An air cylinder needs its front end closed round a moving 6 mm rod, at up to 10 bar. Measured inward from the retaining ring that holds the part, the block has a 16 mm mouth for 1 mm, a flat floor in to 15 mm, a cone that reaches 14 mm at 1.87 mm, then a 14 mm seat to 10.8 mm. Air enters the seat's wall between 8 and 10.6 mm. The part carries an 11.5 x 1.5 O-ring, a rod seal with wiper 9.4 mm outside and 3 mm long, and a bush 8 mm outside and 4 mm long. At the stroke's end a rubber pad, 5.8 to 10 mm across, strikes it at 8.9 mm with about 420 N. The yearly need is 3,000.

The cap is turned from 6061-T6, with the outside, bush seat and O-ring groove in one chucking so that they run true, and anodised.

A 13.96 mm disc, 4.9 mm long, fills the seat. Its groove is 11.6 mm across, which leaves 1.2 mm for the 1.5 mm cord, a squeeze of 20%. A rim of 15.9 x 0.8 mm sits between the ring and the mouth's floor with 0.2 mm to spare.

Beyond the disc the cap narrows to an 11 mm nose. That leaves a 1.5 mm gap all round, through which air reaches the piston. The nose ends at 8.9 mm and takes the pad.

The bush sits in the nose against a shoulder, so the pad can't drive it through. The rod seal lies ahead of it in a 9.4 mm groove, under the O-ring, with 1.1 mm of metal between the two grooves. The 6.4 mm hole clears the rod, so the cap's own metal doesn't touch it.

The model, in OpenSCAD:

```openscad
// Bearing cap.

$fn = 96;
eps = 0.01;

BREAK = 0.3;  // chamfer on mouths and edges
CAP_SEAT = 14;
CAP_D = 13.96;
CAP_L = 4.9;
CAP_EDGE = 0.2;
RIM_D = 15.9;  // air holds the rim against its ring, 0.2 off the shoulder; a reversed cap stands out and takes no ring
RIM_T = 0.8;
CAP_GROOVE = 11.6;  // for an O-ring 11.5 x 1.5
CAP_GROOVE_AT = 2.1;
CAP_GROOVE_W = 2;
NOSE_D = 11;
BEARING_CAP_L = 8.9;
WIPER_MOUTH = 7.6;
ROD_CLEAR = 6.4;
ROD_SEAL_GROOVE = 9.4;
ROD_SEAL_AT = 0.9;
ROD_SEAL_W = 3.15;
ROD_BUSH_D = 8;  // wrapped bush to ISO 3547
ROD_BUSH_L = 4;
ROD = 6;

// A ring or a groove about Z.
module band(inner, outer, start, length) {
    rotate_extrude()
        translate([inner / 2, start])
            square([(outer - inner) / 2, length]);
}

// The room of a flat-bottomed seat with a lead-in, along +Z.
module seat(d, depth, lead = BREAK) {
    rotate_extrude()
        polygon([
            [0, -eps],
            [d / 2 + lead + eps, -eps],
            [d / 2, lead],
            [d / 2, depth],
            [0, depth]
        ]);
}

// The disc with its rim and O-ring groove.
module cap_disc() {
    r = CAP_D / 2;
    rim = RIM_D / 2;
    difference() {
        rotate_extrude()
            polygon([
                [0, 0],
                [rim - CAP_EDGE, 0],
                [rim, CAP_EDGE],
                [rim, RIM_T],
                [r, RIM_T],
                [r, CAP_L - BREAK],
                [r - BREAK, CAP_L],
                [0, CAP_L]
            ]);
        band(CAP_GROOVE, CAP_SEAT, CAP_GROOVE_AT, CAP_GROOVE_W);
    }
}

// The nose, chamfered at its end.
module nose() {
    r = NOSE_D / 2;
    rotate_extrude()
        polygon([
            [0, 0],
            [r, 0],
            [r, BEARING_CAP_L - BREAK],
            [r - BREAK, BEARING_CAP_L],
            [0, BEARING_CAP_L]
        ]);
}

difference() {
    union() {
        cap_disc();
        nose();
    }
    translate([0, 0, -eps])
        cylinder(d = ROD_CLEAR, h = BEARING_CAP_L + 2 * eps);
    seat(WIPER_MOUTH, ROD_SEAL_AT + eps);
    band(ROD, ROD_SEAL_GROOVE, ROD_SEAL_AT, ROD_SEAL_W);
    translate([0, 0, BEARING_CAP_L])
        rotate([180, 0, 0])
            seat(ROD_BUSH_D, ROD_BUSH_L);
}
```
